Design the piece at the end of a robot's lift arm that carries its swinging squeegee. Datum: the swing pivot; rearward and right are positive.
- Pivot: a shoulder screw, M12 thread, from below, with a locknut on top.
- Two steel arm bars, 8 thick, lie with their inner faces 33 to each side. They hold it from 18 ahead of the pivot to 7 behind.
- A round steel stop post of 22 hangs from it, 62 behind the pivot.
- Two M6 spring posts from below, 6 ahead, 75 to each side.
- A pair of actuator lugs hooks over a straight rear edge 52 behind the pivot, from 69 to 101 right, and lies 24 forward on top. Their pin, 85 right and 68 behind the pivot, lifts with up to 900 N.
- Wet, alkaline surroundings.
- 300 a year.

All the attachments come from below, above or the edge of one level plane, so a flat plate does the job: 8 mm S235, laser cut, and coated after the arm is welded.

The actuator pulls off-centre and decides the thickness. Its pin is 44 outside the right arm bar and 61 behind the bar's end, a lever of 75, so 900 N gives 68 N m. Even if only 80 of the plate's width took it, that is 68,000 / (80 × 8² / 6) = 80 MPa, far below 235.

Only the right side has an ear for the lugs, ending in a straight edge from 55 to 107. On the left the outline slopes away behind the spring post. The rear nose reaches 84 behind the pivot and leaves nearly 11 of steel behind the stop post, whose hole is 22.3 for welding.

The M12 and M6 threads are tapped in the plate. For the pivot that is a short thread, and the locknut backs it up.

CAD program (OpenSCAD, mm):

```openscad
/* Head plate. x runs rearward and y to the right; the swing pivot is at x = 240, y = 0, and the underside at z = 0. */

$fn = 96;
eps = 0.01;

SIDES = [-1, 1];  // left, right
THICK_PLATE = 8;
SWING_X = 240;
HEAD_X = [222, 324];
POST_D = 22;
POST_R = 62;
SPRING_X = [234, 312];
SPRING_Y = 75;
LIFT_ACTUATOR = [308, 85];
LUG_OVERHANG = 16;

POST_X = SWING_X + POST_R;

front = HEAD_X[0];
back = HEAD_X[1];
edge = LIFT_ACTUATOR[0] - LUG_OVERHANG;
lug = LIFT_ACTUATOR[1];

function xy(p) = [p[0], p[1]];
function unit(v) = v / norm(v);

// The arc of radius r that rounds corner p between its neighbours a and b.
function corner(a, p, b, r) =
    let (
        u = unit(a - p),
        v = unit(b - p),
        half = acos(u * v) / 2,
        centre = p + unit(u + v) * r / sin(half),
        start = p + u * r / tan(half) - centre,
        from = atan2(start[1], start[0]),
        sweep = -sign(cross(u, v)) * (180 - 2 * half),
        steps = ceil($fn * abs(sweep) / 360)
    )
    [for (i = [0:steps]) centre + r * [cos(from + sweep * i / steps), sin(from + sweep * i / steps)]];

// A polygon; the third number rounds that corner.
module outline(points) {
    n = len(points);
    polygon([
        for (i = [0:n - 1])
            each corner(xy(points[(i + n - 1) % n]), xy(points[i]), xy(points[(i + 1) % n]), points[i][2])
    ]);
}

module hole(diameter, place) {
    translate([place[0], place[1], -eps])
        cylinder(d = diameter, h = THICK_PLATE + 2 * eps);
}

difference() {
    linear_extrude(THICK_PLATE)
        outline([
            [front, -SPRING_Y - 13, 10],
            [front, SPRING_Y + 13, 10],
            [edge - 36, lug + 22, 8],
            [edge, lug + 22, 4],
            [edge, lug - 30, 8],
            [back, 24, 20],
            [back, -24, 20],
            [front + 28, -SPRING_Y - 13, 10]
        ]);
    hole(12, [SWING_X, 0]);
    hole(POST_D + 0.3, [POST_X, 0]);
    for (side = SIDES)
        hole(6, [SPRING_X[0], side * SPRING_Y]);
}
```
